Round the touchscreen on top of a delivery robot, four cover screws lie in open wells. This part hides them and frames the screen. Datum: the middle of its seat; y to the rear, in the plane of the seat.

- Seat: a softly squared oval recess, 308.6 × 282.6 mm (y), 3 mm deep (quarter Bezier poles 1,0; 1,0.77; 0.77,1; 0,1). Foam tape 1 mm thick lies on its floor along the edge.
- Touchscreen flange: 208 × 144 mm, corner radius 5, centred at y −21. It stands level with the rim of the seat.
- Wells to hide: 14 mm across, at (±118, −58) and (±100, 87).
- Magnets 10 mm across are set in the seat at (±60, ±106). Service staff must get the part off without marking it.
- It should look like one surface with the dark glass. Damp cloths only.
- 1,200 a year.

The top has to look like one dark sheet, so the part is glossy black acrylic, 2 mm thick. On the 1 mm tape it comes level with the rim and with the screen's flange.

The outline is 308 × 282 mm, 0.3 mm inside the seat all round. The opening for the screen is 208.8 × 144.8 mm with 5.4 mm corners, 0.4 mm clear of the flange on each side. Those gaps are narrow enough to look even, and they let the part drop in without rubbing the glass.

The frame is 47 mm wide or more at its front, back and sides, and about 27 at the front corners. That covers all four wells and leaves room behind for matching magnets, which would be glued on. The face has no holes, and a suction cup lifts the part off.

Acrylic cuts cleanly on a laser with a glossy edge. A mould for a flat frame would not pay at 1,200 a year, and a thin moulded frame this wide could warp.

The model, in CadQuery:

```python
"""Screen bezel."""

import cadquery as cq

SEAM = 0.4
BODY_FULL = 0.77
DAIS_Y = -17
BEZEL_SIZE = (154, 141)
BEZEL_T = 2
SCREEN_Y = -38
SCREEN_FLANGE, SCREEN_CORNER = (208, 144), 5


def oval(size, fullness):
    """A softly squared oval of four Bezier quarters."""
    a, b = size
    poles = [(1, 0), (1, fullness), (fullness, 1), (0, 1)]
    outline = cq.Workplane("XY")
    for _ in range(4):
        outline = outline.bezier([(a * u, b * v) for u, v in poles])
        poles = [(-v, u) for u, v in poles]
    return outline.wire()


opening = (
    cq.Workplane("XY", origin=(0, SCREEN_Y - DAIS_Y, 0))
    .rect(SCREEN_FLANGE[0] + 2 * SEAM, SCREEN_FLANGE[1] + 2 * SEAM)
    .extrude(BEZEL_T)
    .edges("|Z")
    .fillet(SCREEN_CORNER + SEAM)
)

bezel = oval(BEZEL_SIZE, BODY_FULL).extrude(BEZEL_T).cut(opening)

result = bezel
```
